- Carries a feed motor's torque from a coupling gear, through a housing wall, to a pinion outside.
- Positions run along the axis from the middle of the coupling gear's teeth.
- Coupling gear: 6 mm bore, ends at 14, M4 set screw at 9. The motor's own shaft fills its bore up to 2.
- Plain plastic bush, 6 mm bore, from 22 to 28.
- Nylon pinion: 28.8 to 40.3, teeth on the first 8 mm, 28.5 mm pitch circle. Its 6.05 mm bore has two flats, each 2.55 mm from the axis. It must not slide off.
- A steel wall stands at 44.
- 0.35 N m at most, up to 100 rpm, dry.
- Yearly need: 3,000.

At 0.35 N m the pinion's teeth push with 0.35 / 0.01425 = 25 N, or 26 N with their 20° pressure angle. That acts 7.8 mm outside the bush's middle and bends the 5.96 mm shaft with about 10 MPa, so the bores decide the diameter, not strength.

The shaft runs from 3 to 43, which leaves 1 mm to the motor's shaft and to the wall. One flat at the inner end takes the set screw. Two flats at the outer end drive the pinion, and spread the torque over 11.5 mm of nylon at about 17 MPa. Between them the shaft stays round where the bush runs.

A 0.8 mm groove at 40.4 takes a clip that keeps the pinion on. Free-cutting bar is turned, ground for the bush, milled for the flats and oiled.

The part in FreeCAD (millimetres):

```python
"""Layshaft."""

import FreeCAD as App
import Part
from FreeCAD import Vector

CLIP_GROOVE = 0.8
GEAR_X = 28.8
SHAFT_6 = 5.96
FLAT_6 = 2.5
SHAFT_END, GEAR_HUB = 43, 11.5


def pin(d, start, end):
    """A round solid along z, d across."""
    return Part.makeCylinder(d / 2, end - start, Vector(0, 0, start))


def block(x, y, z):
    """A block between pairs of sizes."""
    return Part.makeBox(max(x) - min(x), max(y) - min(y), max(z) - min(z), Vector(min(x), min(y), min(z)))


GEAR_CLIP = GEAR_X + GEAR_HUB + 0.1
LAYSHAFT = (SHAFT_6, (3, SHAFT_END), [(GEAR_CLIP, 4)], ([(3, 13), (GEAR_X, SHAFT_END)], [(GEAR_X, SHAFT_END)]), FLAT_6)


def shaft(d, ends, grooves, flats, height):
    rod = pin(d, *ends)
    rod = rod.makeChamfer(0.4, [e for e in rod.Edges if isinstance(e.Curve, Part.Circle)])
    for z, root in grooves:
        rod = rod.cut(pin(d + 1, z, z + CLIP_GROOVE).cut(pin(root, z, z + CLIP_GROOVE)))
    for side, spans in zip((1, -1), flats):
        for span in spans:
            rod = rod.cut(block((side * height, side * d), (-d, d), span))
    return rod


result = shaft(*LAYSHAFT)
Part.show(result)
```
